Two hooks hold the centrifuge's lid shut, one on each side. Use the hook's pivot as datum, in the locked position, with x pointing outboard.

A striker hangs from the lid straight above the pivot. It is a 4 mm blade, its faces to left and right, with a 14 × 14 mm window whose sill is 47.5 mm up when the lid is home. The hook may start with the lid 3 mm high and must draw it down. Withdrawn, it has swung 24° inboard and must leave the blade free.

The pivot is a 7 mm bush with 5.5 mm between its flange and screw head. A link drives the hook through an M5 screw 30 mm from the pivot, at 122° from outboard, upwards. When locked, the hook must press a switch lever to 4 mm inboard, 29 mm below the pivot.

A pull on the lid can put 112 N on one hook, plus the seal's push, and must not turn it. Make 4,000 a year.

The lid's pull must not open the hook, so the nose's lower edge is an arc about the pivot. The striker's force then points at the pivot and has no lever.

Beyond the arc, a ramp rises 7 mm towards the tip. It catches a lid that is 3 mm high with room to spare and draws it down as the hook swings in. The nose is 12 mm deep, which leaves 2 mm in the window. Withdrawn, its tip stands more than 4 mm clear of the blade.

The body bows inboard round the striker. Its neck, about 12.1 mm wide at the narrowest, runs 14.3 mm beside the line of pull: 6 × 112 × 14.3 / (5 × 12.1²) + 112 / 60.5 = 15 MPa. S355 leaves ample reserve for the seal.

A tail below the pivot works the switch, so the switch reports the hook itself. The shape is laser-cut from 5 mm plate, which keeps 0.5 mm of play on the bush. The pivot hole is drilled to 7.1 mm, the link's hole tapped.

The part in build123d (millimetres):

```python
"""Hook. Pivot at the origin, locked: the nose's inner edge is an arc about it, led in by a ramp."""

from math import cos, radians, sin
from build123d import *

DECK = 275
LID_GAP = 14
LID_Z = DECK + LID_GAP
STRIKER_L = 42
WINDOW = 14
STRIKER_BAR = 6.5
PLATE_T = 5
HOOK_Z = 206
HOOK_TAIL = 29
HOOK_RAMP = 7
PIVOT_HOLE = 7.1
NOSE_IN = LID_Z - STRIKER_L + STRIKER_BAR - HOOK_Z


def polar(r, angle):
    return Vector(r * cos(radians(angle)), r * sin(radians(angle)))


HOOK_PIN = polar(30, 122)


def holes(plane, points, d, depth=6):
    with Locations(plane), Locations(*points):
        Cylinder(d / 2, 2 * depth, mode=Mode.SUBTRACT)


nose, back, tip, heel = NOSE_IN + 0.05, NOSE_IN + WINDOW - 2, 73, 108
with BuildPart() as hook:
    with BuildSketch() as outline:
        with BuildLine():
            ThreePointArc(polar(back, tip), polar(back, 100), polar(back, heel))
            Polyline(polar(back, heel), (-24, 22), (-9, -5), (-4, -14), (-4, -HOOK_TAIL))
            ThreePointArc((-4, -HOOK_TAIL), (0, -HOOK_TAIL - 4), (4, -HOOK_TAIL))
            Polyline((4, -HOOK_TAIL), (10, 3), (-8, 24), polar(nose, 100))
            ThreePointArc(polar(nose, 100), polar(nose, 94), polar(nose, 88))
            Polyline(polar(nose, 88), polar(nose + HOOK_RAMP, tip), polar(back, tip))
        make_face()
        for p, radius in ((polar(back, heel), 8), ((-24, 22), 10), ((-4, -14), 10), ((10, 3), 8), ((-8, 24), 10), (polar(nose, 100), 3), (polar(nose + HOOK_RAMP, tip), 2), (polar(back, tip), 2)):
            fillet(outline.vertices().sort_by_distance(p)[0], radius)
    extrude(amount=PLATE_T / 2, both=True)
    holes(Plane.XY, [(0, 0)], PIVOT_HOLE)
    holes(Plane.XY, [HOOK_PIN], 5)

result = hook.part
```
